Gel and fingers must stay off the screw and shafts of a robot's bridge, and a cable chain needs a smooth surface to lie on above them. All positions are from the screw's axis, midway between uprights that stand 343 mm apart and reach 51.5 mm up. The two shafts, 12 mm thick, lie 32.5 mm above and below the screw. The chain, 16 mm wide and centred 11 mm in front, runs from one upright's top onto this part, and presses with less than 5 N. A beam behind has its top 49.5 mm up, from 22 to 34 mm back, with M3 threads 28 mm back at 50 and 150 mm either side of the middle. The carriage passes inside: it reaches 46.5 mm up and 16 mm forward, and below −10.5 mm its neck, with an 11 mm corner radius, goes forward to a head whose rear face is 32 mm in front. Twenty are wanted each year.

The chain must pass from upright to cover without a step. The upright's top is 2 mm above the beam's, so the sheet is 2 mm thick and its top lies flush.

It is laser-cut 5052 with one bend, which needs no tooling of its own. The top runs from the beam's back to 23 mm in front of the screw, and an apron drops 58 mm from there. The bend's outer radius is 4 mm, so the top is still flat where the chain's front edge lies, 19 mm forward.

Inside, the carriage has 3 mm of air above and 5 mm in front. The apron clears the neck's radius by 1.8 mm and stands 9 mm behind the head. The bend also stiffens the front edge, which nothing else supports. A length of 338 mm leaves 2.5 mm at each upright. Four M3 screws hold it, and the apron's lower corners are rounded.

The cover doesn't guard everything it should. The apron ends 6.5 mm below the screw's axis, and the lower shaft's axis is 26 mm lower still, so that shaft lies open to the front, and a finger can reach the screw from below. A longer apron would hit the neck, and no other fixed sheet can close the front, because the neck passes through there all along the bridge. With this carriage the cover can't meet the need, so the choice goes to the lead engineer.

The simpler way is a closed hood over the whole robot, with a door switch that cuts the motors' power. It keeps fingers off while anything moves, but it doesn't keep gel off, since the gel is inside it too: what splashes onto the lower shaft must be wiped off before the next run. The other way is a new carriage and head, whose neck goes under an apron that reaches past the lower shaft, more than 38.5 mm below the screw's axis. That stops gel from the front, but fingers can still come from below, so it needs the hood as well. The hood with wiping is the one proposed here, and either way the robot must not run without the hood.

The part in CadQuery (millimetres):

```python
"""Cover. Origin: on the screw's axis, midway between the uprights; y points back, z up."""

import math
import cadquery as cq

CLEAR = {2: 2.4, 3: 3.4, 4: 4.5, 5: 5.5, 6: 6.6}
X_Z = 222.5
GANTRY_TOP = 274
UPRIGHT_BACK = 34
UPRIGHT_TOP = GANTRY_TOP - X_Z
SHEET = 2
BEAM_T = 12
BEAM_Y = UPRIGHT_BACK - BEAM_T / 2
COVER_L, COVER_FRONT, COVER_DROP, COVER_CORNER, COVER_SCREW_XS = 338, -23, 58, 4, (-150, -50, 50, 150)


def angle_section(corner, along, down, thick):
    """A sheet bent through 90 degrees: its outer corner, and the signed lengths of the two legs."""
    (u, v), su, sv = corner, math.copysign(thick, along), math.copysign(thick, down)
    return (
        cq.Workplane("YZ")
        .moveTo(u + along, v)
        .lineTo(u + 2 * su, v)
        .tangentArcPoint((u, v + 2 * sv), relative=False)
        .lineTo(u, v + down)
        .lineTo(u + su, v + down)
        .lineTo(u + su, v + 2 * sv)
        .tangentArcPoint((u + 2 * su, v + sv), relative=False)
        .lineTo(u + along, v + sv)
        .close()
    )


cover = (
    angle_section((COVER_FRONT, UPRIGHT_TOP), UPRIGHT_BACK - COVER_FRONT, -COVER_DROP, SHEET)
    .extrude(COVER_L / 2, both=True)
    .edges("|Y")
    .edges("<Z")
    .fillet(COVER_CORNER)
    .copyWorkplane(cq.Workplane("XY", origin=(0, BEAM_Y, UPRIGHT_TOP)))
    .pushPoints([(x, 0) for x in COVER_SCREW_XS])
    .hole(CLEAR[3], SHEET)
)

result = cover
```
